Two legs of a charcoal grill join its bowl to a common axle. Datum: the point on the 6 mm axle's centreline where the leg sits.

- Upper end: 370 mm above the datum, 67 mm inboard along the axle and 46 mm across it, towards the bowl's axis. There the leg points at that axis, 14° from vertical. It meets an M6 weld insert with a 19 mm flange and a 17.8 mm spigot, inside a 19.6 mm socket.
- Lower end: held between two 12 mm washers on the axle, so its faces must be square to the axle.
- The wheel, 144 mm across, has its inner face 11 mm outboard of the datum.
- An ash dish hooks onto the leg 271 mm above the datum, where the tube's outer side is 145 mm from the bowl's axis.
- Load: 33 N per leg. Wet grass.
- 100,000 a year.

One piece of tube can do the whole job if its end becomes its own axle plate. I use mild steel, 19 × 0.5 mm, bent, pressed flat at the foot, punched and powder coated.

The flat is 1 mm thick, about 30 mm wide and 36 mm long. Its 6.5 mm hole lies 14 mm from the end. Under 33 N the bearing pressure on the axle is 33/(6 × 1), or 5.5 MPa.

Run straight down, the leaning tube would meet the axle 12° off square and the washers would bear on an edge. A 12° knee of 80 mm radius, 59 mm above the hole, corrects that. Below it the tube's side stays 9.5 mm from the datum, which clears the wheel by 1.5 mm.

The upper end is offset 82 mm sideways in all, so the load bends the tube with 2.7 Nm, or 21 MPa.

The model, in FreeCAD:

```python
"""Wheel leg. The origin is the axle hole; x is the axle, pointing outward.
z runs up the lower tube, which leans 7° from vertical, across the axle towards the bowl's axis."""

import FreeCAD as App
import Part
from FreeCAD import Vector
from math import asin, atan, cos, degrees, pi, radians, sin, tan

DISH_Z = 343
HOOK_R = 145
TUBE_D, TUBE_T = 19, 0.5
WHEEL_LEAN = 14
WHEEL_AZIMUTH = 60
WHEEL_SEAT_Z = 446
SOCKET_T = 0.8
INSERT_NOSE = 2
INSERT_FLANGE = 1
TUBE_TOP = SOCKET_T + INSERT_NOSE + INSERT_FLANGE
FLAT_Y, FLAT_L, FLAT_END, KNEE_R, AXLE_HOLE = 163, 36, 14, 80, 6.5


def leg_radius(lean, z):
    return HOOK_R - TUBE_D / 2 / cos(radians(lean)) + (DISH_Z - z) * tan(radians(lean))


WHEEL_R = 72
KNEE_ANGLE = degrees(asin(sin(radians(WHEEL_LEAN)) * sin(radians(WHEEL_AZIMUTH))))
SHIN_LEAN = degrees(atan(tan(radians(WHEEL_LEAN)) * cos(radians(WHEEL_AZIMUTH))))
KNEE_Z = DISH_Z - (FLAT_Y / sin(radians(WHEEL_AZIMUTH)) - leg_radius(WHEEL_LEAN, DISH_Z)) / tan(radians(WHEEL_LEAN))
SHIN_L = (KNEE_Z - WHEEL_R) / cos(radians(SHIN_LEAN))
THIGH_L = (WHEEL_SEAT_Z - KNEE_Z) / cos(radians(WHEEL_LEAN)) - TUBE_TOP

flat_w, flat_top = pi * (TUBE_D - TUBE_T) / 2 + TUBE_T, FLAT_L - FLAT_END
round_z = flat_top + 1.2 * TUBE_D


def thigh_point(distance):
    """Point on the thigh's centre line, in the XZ plane, at a distance from the knee's corner."""
    return Vector(-distance * sin(radians(KNEE_ANGLE)), 0, SHIN_L + distance * cos(radians(KNEE_ANGLE)))


def slot(length, width, z):
    """Outline of a round-ended slot along y, at height z."""
    r, h = width / 2, (length - width) / 2
    a, b = Vector(r, -h, z), Vector(r, h, z)
    c, d = Vector(-r, h, z), Vector(-r, -h, z)
    return Part.Wire([
        Part.LineSegment(a, b).toShape(),
        Part.Arc(b, Vector(0, h + r, z), c).toShape(),
        Part.LineSegment(c, d).toShape(),
        Part.Arc(d, Vector(0, -h - r, z), a).toShape(),
    ])


def flare(wall):
    """Transition from the flat end to the round tube, inset by wall."""
    bottom = slot(flat_w - 2 * wall, max(2 * (TUBE_T - wall), 0.05), flat_top)
    top = slot(TUBE_D - 2 * wall + 0.01, TUBE_D - 2 * wall, round_z)
    return Part.makeLoft([bottom, top], True, True)


knee_setback = KNEE_R * tan(radians(KNEE_ANGLE) / 2)
knee_start, knee_end = Vector(0, 0, SHIN_L - knee_setback), thigh_point(knee_setback)
half_angle = radians(KNEE_ANGLE) / 2
knee_middle = knee_start + Vector(KNEE_R * (cos(half_angle) - 1), 0, KNEE_R * sin(half_angle))
path = Part.Wire([
    Part.LineSegment(Vector(0, 0, round_z), knee_start).toShape(),
    Part.Arc(knee_start, knee_middle, knee_end).toShape(),
    Part.LineSegment(knee_end, thigh_point(THIGH_L)).toShape(),
])


def rod(radius):
    """Solid round bar of the given radius along the path."""
    profile = Part.Wire([Part.makeCircle(radius, Vector(0, 0, round_z))])
    return path.makePipeShell([profile], True, False)


tube = rod(TUBE_D / 2).cut(rod(TUBE_D / 2 - TUBE_T))
axle_hole = Part.makeCylinder(AXLE_HOLE / 2, 4, Vector(-2, 0, 0), Vector(1, 0, 0))

flat = Part.Face(slot(flat_w, 2 * TUBE_T, -FLAT_END)).extrude(Vector(0, 0, FLAT_L))
result = flat.fuse(flare(0)).cut(flare(TUBE_T)).fuse(tube).cut(axle_hole).removeSplitter()
Part.show(result)
```
